Link between a micro servo and a control horn on a small aircraft's wing, out in the airflow.

- Servo arm: 1.5 mm thick, with a hole of 1.25 mm. The link has to stay in it without a separate fastener and turn freely.
- Horn: carries a pivoting barrel of 5 mm diameter with a 1.3 mm cross hole and a clamping screw. At neutral its axis is 50.2 mm from the arm's hole.
- The cross hole lies 3.2 mm to one side of the arm's middle plane.
- Neutral is set at assembly by sliding the link in the barrel.
- Force: up to 19 N, push and pull, at a stalled servo.
- Quantity: 200 a year.

Push decides the size. A 1.2 mm steel wire over 50 mm buckles at π² × 200,000 × 0.102 / 50.2² = 80 N, four times the load. The 3.2 mm side step bends it with 19 × 3.2 = 61 N mm, or 360 MPa, which suits spring steel but would bend soft wire. The wire has 0.05 mm of play in the arm's hole.

A Z-bend holds it in the arm, so no clip can be lost. The two runs lie 6.4 mm apart. With bends of 2.4 mm radius, 1.6 mm stays straight between them, just enough for the 1.5 mm arm. The short tail, 4.2 mm long, stops the wire from slipping out.

The bend has to pass through the arm. In a plain hole 1.5 mm deep its curve needs 3.0 − √(1.8² − 0.75²) = 1.36 mm, and the hole has 1.25 mm. The arm's designer is therefore asked to countersink both mouths of the hole 0.4 mm deep at 90°. The 0.7 mm of full bore that remains asks for only 3.0 − √(1.8² − 0.35²) = 1.23 mm, and the play stays at 0.05 mm. At 19 N this bore bears 19 / (1.2 × 0.7) = 23 MPa, about a third of the yield strength of an acetal arm.

The long run is 57 mm, so about 4 mm stands out behind the barrel at neutral and leaves room to adjust. Both ends are chamfered 0.2 mm to enter the holes. Wire bending makes it in one set-up.

CAD program (OpenSCAD, mm):

```openscad
// Pushrod. The Z-bend lies along z in the servo's arm, and the rod runs along x.

$fn = 96;

ROD = 1.2;
ROD_BEND = 2.4;
ROD_STEP = 3.2;
ROD_TAIL = 4.2;
ROD_LENGTH = 57;
ROD_CHAMFER = 0.2;

eps = 0.005;

// A straight leg from x = -length, chamfered at its free end, and the bend down to x = 0.
module leg(length) {
    straight = length - ROD_BEND + eps;

    translate([-length, 0, ROD_STEP])
        rotate([0, 90, 0])
            rotate_extrude()
                polygon([
                    [0, 0],
                    [ROD / 2 - ROD_CHAMFER, 0],
                    [ROD / 2, ROD_CHAMFER],
                    [ROD / 2, straight],
                    [0, straight]
                ]);

    translate([-ROD_BEND, 0, ROD_STEP - ROD_BEND])
        rotate([90, 0, 0])
            rotate_extrude(angle = 90)
                translate([ROD_BEND, 0])
                    circle(d = ROD);
}

module rod() {
    union() {
        leg(ROD_TAIL);
        cylinder(h = 2 * (ROD_STEP - ROD_BEND + eps), d = ROD, center = true);
        rotate([0, 180, 0])
            leg(ROD_LENGTH);
    }
}

rod();
```
